In a robot's wrist a geared motor turns the hollow tool flange through one spur pair. The flange's wheel has 66 teeth of module 1.5 and 20°, is 10 mm wide and lies 79.5 mm from the motor's axis; design the gear that drives it.

From the motor's mounting face, the wheel's teeth lie between 14 and 24 mm and the case's lid at 26. The shaft is 10 mm thick with a 3 mm key. It has a shoulder 15 mm across at 4 mm, ends at 20 mm and has an M4 thread in its end. Four M4 cap screws on a 35 mm circle hold the motor, with heads up to 11.5 mm. They must be reached with the gear in place, to set the backlash. The peak torque is 16 N m, in both directions, in grease. The gear must come off for repair. 60 are needed yearly.

Centre distance and wheel leave 2 x 79.5 / 1.5 - 66 = 40 teeth. At 16 N m the teeth carry 16 / 0.03 = 530 N, or about 90 MPa at the root over 10 mm of width. Wear decides more than strength, so I hob them in 42CrMo4 and harden them by induction.

The toothed disc starts 2.5 mm beyond the motor's screw heads. A 20 mm hub reaches back from it to the shaft's shoulder. An M4 screw in the shaft's end clamps the hub there through a washer. The washer bears on a recess floor at 20.5 mm, half a millimetre beyond the shaft, so it presses the gear and not the shaft.

Four 8 mm holes on the 35 mm circle let the motor's screws and their key through. The bore is ground with 0.03 mm of play, so the gear slides on by hand. Two M5 threads on a 44 mm circle take a puller if it sticks.

The part in CadQuery (millimetres):

```python
"""J6 pinion. Slides onto the keyed shaft by hand; a screw in the shaft's end clamps its hub against the shoulder."""

import math
import cadquery as cq

LEAD_IN = 0.8


def polar(r, angle):
    return r * math.cos(math.radians(angle)), r * math.sin(math.radians(angle))


def gear_outline(workplane, module, teeth, backlash):
    """Involute teeth of 20 degrees, the first on +x."""
    pitch_r, pressure = module * teeth / 2, math.radians(20)
    base, root, tip = pitch_r * math.cos(pressure), pitch_r - 1.25 * module, pitch_r + module

    def involute(r):
        a = math.acos(min(base / r, 1))
        return math.tan(a) - a

    def half(r):
        return math.degrees((math.pi * module - backlash) / (4 * pitch_r) + involute(pitch_r) - involute(r))

    foot, step = root + 0.35 * module, 360 / teeth
    toe = half(foot) + math.degrees(0.17 * module / root)
    sketch = workplane.moveTo(*polar(root, -toe))
    for k in range(teeth):
        middle = step * k
        if k:
            sketch = sketch.lineTo(*polar(root, middle - toe))
        sketch = (
            sketch.lineTo(*polar(foot, middle - half(foot)))
            .threePointArc(polar(pitch_r, middle - half(pitch_r)), polar(tip, middle - half(tip)))
            .threePointArc(polar(tip, middle), polar(tip, middle + half(tip)))
            .threePointArc(polar(pitch_r, middle + half(pitch_r)), polar(foot, middle + half(foot)))
            .lineTo(*polar(root, middle + toe))
        )
    return sketch.close()


COUNTERBORE = {3: 6.5, 4: 8, 5: 10, 6: 11, 8: 15, 10: 18, 12: 20, 16: 28}

MOTOR_PCD, MOTOR_SCREW = 35, 4
SHAFT, SHAFT_REACH, KEY = 10, 20, 3
COLLAR_TOP = 4  # the shoulder on its shaft
FIT = 0.03  # clearance of a pilot, on the diameter

MODULE, PINION_TEETH, BACKLASH = 1.5, 40, 0.01
GEAR_LOW, GEAR_HIGH = -204, -194
PULLER_D, PULLER_PCD = 5, 44  # jacking threads
HUB_D, HUB_RECESS = 20, 14
HUB_FLOOR = SHAFT_REACH + 0.5  # the end screw's washer bears on the floor, clear of the shaft
CASE_MOTOR = -180
J6_PINION_Z = (CASE_MOTOR - GEAR_HIGH, CASE_MOTOR - GEAR_LOW)  # along the motor's shaft

start, end = J6_PINION_Z
shoulder = COLLAR_TOP
width = end - start

pinion = gear_outline(cq.Workplane("XY", origin=(0, 0, start)), MODULE, PINION_TEETH, BACKLASH).extrude(width)
hub = cq.Workplane("XY", origin=(0, 0, shoulder)).circle(HUB_D / 2).extrude(end - shoulder)

# A bore with a lead-in at its mouth.
bore_r = (SHAFT + FIT) / 2
bore = (
    cq.Workplane("XZ")
    .polyline([(0, shoulder), (bore_r + LEAD_IN, shoulder), (bore_r, shoulder + LEAD_IN), (bore_r, end), (0, end)])
    .close()
    .revolve(360, (0, 0), (0, 1))
)
recess = cq.Workplane("XY", origin=(0, 0, HUB_FLOOR)).circle(HUB_RECESS / 2).extrude(end - HUB_FLOOR)
keyway = cq.Workplane("XY", origin=(0, 0, shoulder)).box(
    SHAFT / 2 + 0.4 * KEY + 0.3, KEY, end - shoulder, centered=(False, True, False)
)

# the motor's screws and their key pass through
screw_holes = (
    cq.Workplane("XY", origin=(0, 0, start))
    .polarArray(MOTOR_PCD / 2, 45 - 180 / PINION_TEETH, 360, 4)
    .circle(COUNTERBORE[MOTOR_SCREW] / 2)
    .extrude(width)
)
puller_holes = (
    cq.Workplane("XY", origin=(0, 0, start))
    .pushPoints([(0, PULLER_PCD / 2), (0, -PULLER_PCD / 2)])
    .circle(PULLER_D / 2)
    .extrude(width)
)

result = pinion.union(hub).cut(bore).cut(recess).cut(keyway).cut(screw_holes).cut(puller_holes)
```
